- **Job:** inside a switch box, it takes the motion of a rocking lever and passes it to two rivets, which move a locking slide outside the floor.
- **Datum:** first rivet's axis, on the floor's inner face.
- **Rivets:** 8 mm shoulders, the second 67 mm ahead; heads 13 mm across, with 3.5 mm between head and floor.
- **Lever:** works on an 8 mm pin, which this part carries. Pin axis 37.3 mm ahead and 23.5 above the floor, square to the side wall. The pin's shoulder seats 19 mm from the rivets' row, on the side toward the wall, and points back over the row. Its 6 mm tail suits 3 mm sheet.
- **Side wall:** 29.5 mm from the row.
- **Motion:** 13.4 mm along the row.
- **Load:** light in use. If the unit hangs on its slide, a rivet head pulls down with about 750 N over a floor slot 8.3 mm wide.
- 2,000 a year, indoors.

A flat foot on the floor and one upright tab do the whole job, so this is a single piece of 3 mm DC01, laser cut, bent once and zinc plated. The 3 mm fits under the rivet heads with 0.5 mm of play, and it suits the pin's tail.

The foot is 91 x 22 mm. It bridges the 8.3 mm slots with almost 7 mm of bearing on each side, so a rivet head pulled down at 750 N rests on steel backed by the floor. Two 8.2 mm holes fit the shoulders freely.

The tab is 24 mm wide, with its inner face 19 mm from the rivets' row, where the pin seats. The lever pushes along the tab's width, its stiff direction. The tab ends 10 mm above the pin's axis, which leaves 7 mm of steel over the 6.1 mm hole. Its outer face stays 7.5 mm clear of the side wall.

The model, in CadQuery:

```python
"""Driver.

x runs ahead along the rivets' row, y up from the floor's outer face, z toward the side wall.
The brief's datum lies at (-94, 1.5, 96). The foot is drawn 0.3 mm above the floor, within its play."""

from math import atan2, cos, degrees, radians, sin, tan
import cadquery as cq


def polar(r, angle, centre=(0, 0)):
    return centre[0] + r * cos(radians(angle)), centre[1] + r * sin(radians(angle))


SHEET = 1.5
LEVER_T = 3
PLAY = 0.3
SLIDE_Z = 96
SLIDE_RIVETS = (-94, -27)
AXIS_Y = 120
HUB_X = -50
SWING = 20  # half the travel, in degrees, of the bail, the part that rocks the lever
PIN_TAIL = 6
LEVER_Y = 72
DRIVER_Y = 25
DRIVER_Z = 115
BAIL_PIN = polar(33, 90 - SWING)
LEVER_ANGLE = degrees(atan2(BAIL_PIN[0], AXIS_Y + BAIL_PIN[1] - LEVER_Y))
STROKE = 2 * (LEVER_Y - DRIVER_Y) * tan(radians(LEVER_ANGLE))

y, z, u = SHEET + PLAY, DRIVER_Z + LEVER_T / 2, HUB_X - STROKE / 2
pitch = SLIDE_RIVETS[1] - SLIDE_RIVETS[0]
middle = (sum(SLIDE_RIVETS) / 2, y, SLIDE_Z)
r = 2  # inside the bend
top = z + LEVER_T / 2

# the flat foot with its rivet holes
slide = (
    cq.Workplane("XZ", origin=middle)
    .rect(pitch + 24, 22)
    .extrude(-LEVER_T)
    .edges("|Y")
    .fillet(4)
    .faces("<Y")
    .workplane(origin=middle)
    .rarray(pitch, 1, 2, 1)
    .hole(8.2)
)

# the bent tab that reaches out to the lever
tab = (
    cq.Workplane("YZ", origin=(u - 12, 0, 0))
    .moveTo(y, SLIDE_Z)
    .lineTo(y, top - r - LEVER_T)
    .tangentArcPoint((r + LEVER_T, r + LEVER_T))
    .lineTo(DRIVER_Y + 10, top)
    .lineTo(DRIVER_Y + 10, top - LEVER_T)
    .lineTo(y + LEVER_T + r, top - LEVER_T)
    .tangentArcPoint((-r, -r))
    .lineTo(y + LEVER_T, SLIDE_Z)
    .close()
    .extrude(24)
)

driver = (
    slide.union(tab)
    .faces(">Z")
    .workplane(origin=(u, DRIVER_Y, 0))
    .hole(PIN_TAIL + 0.1)
)

result = driver
```
